Under the deck of a small robot, two gearmotors drive the wheels. Each needs a mount between its inner side and the deck. One design must serve left and right.

Measured ahead of the wheel's axle, in mm:
- Deck: underside 12.5 above the axle, 5 thick. Two flush M3 × 10 screws come down at 12.5 and 26.5 ahead, in a line 3 inward of the gearmotor's face.
- Gearmotor: flat inner face, two M3 screws at 20.5 ahead, 8.75 above and below the axle's height. They reach 6.2 past the face.
- A locating peg, 4 in diameter and 2 long, stands on that face, 11 ahead at the axle's height.
- The gearmotor's turning shaft, 5.4 in diameter, also stands 9 out of that face, on the axle's line. Keep clear of it.

The wheel pushes up with 3.3 N, 34.8 outside the gearmotor's face. A stalled motor twists with 78 N mm. Keep 15 clear above the floor; the axle is 32.5 up. Two a year.

The wheel's push tries to pry the mount off the deck. It pivots on its outer upper edge, and the deck's screws are only 3 mm from there: 3.3 × 34.8 / 3 = 38 N, or 19 N a screw. I want metal threads for that, so the block is aluminium.

Flat bar of 25 × 6 mm, sawn to 25 mm, needs no milling. The height of 25 mm centres the block on the axle's height and leaves 20 mm to the floor. The thickness of 6 mm puts the deck's screws in its middle, with 1.5 mm of metal beside each thread.

The deck's threads are 6.5 mm deep for 5 mm of screw. The motor's threads go right through. The peg's hole is 4.5 mm, so the screws and not the peg carry the load. It also goes through and is chamfered on both faces, so either face can meet a gearmotor.

CAD program (OpenSCAD, mm):

```openscad
// Motor block.

$fn = 96;

DECK_Z = 45;  // underside of the lower deck
LEAD_IN = 0.4;
TYRE_D = 65;
AXLE_Z = TYRE_D / 2;
TT_HOLE_X = 20.5;
TT_HOLE_PITCH = 17.5;
TT_PEG_X = 11;
BLOCK_L = 25;
BLOCK_H = 2 * (DECK_Z - AXLE_Z);
BLOCK_T = 6;
BLOCK_BACK = 19.5;  // its middle before the axle
BLOCK_PITCH = 14;
BLOCK_THREAD = 6.5;
BLOCK_DRILL = 8;
BLOCK_PEG_HOLE = 4.5;
SIDES = [-1, 1];
BLOCK_TAPS = [for (side = SIDES) [TT_HOLE_X - BLOCK_BACK, side * TT_HOLE_PITCH / 2]];
BLOCK_PEG = [TT_PEG_X - BLOCK_BACK, 0];
eps = 0.01;

// Through hole with a lead-in at both ends.
module peg_hole() {
    r = BLOCK_PEG_HOLE / 2;
    cylinder(r = r, h = BLOCK_T + 2 * eps, center = true);
    for (end = [0, 1])
        mirror([0, 0, end])
            translate([0, 0, BLOCK_T / 2 - LEAD_IN])
                cylinder(r1 = r, r2 = r + LEAD_IN + eps, h = LEAD_IN + eps);
}

// Blind hole down from the top edge.
module edge_hole(r, depth) {
    translate([0, BLOCK_H / 2 - depth, 0])
        rotate([-90, 0, 0])
            cylinder(r = r, h = depth + eps);
}

// Lies flat: x toward the nose, y up. The origin is the block's middle, 19.5 ahead of the axle and at its height.
module motor_block() {
    difference() {
        cube([BLOCK_L, BLOCK_H, BLOCK_T], center = true);
        for (tap = BLOCK_TAPS)
            translate(tap)
                cylinder(r = 1.5, h = BLOCK_T + 2 * eps, center = true);
        translate(BLOCK_PEG)
            peg_hole();
        for (side = SIDES)
            translate([side * BLOCK_PITCH / 2, 0, 0]) {
                edge_hole(1.5, BLOCK_THREAD);
                edge_hole(1.25, BLOCK_DRILL);
            }
    }
}

motor_block();
```
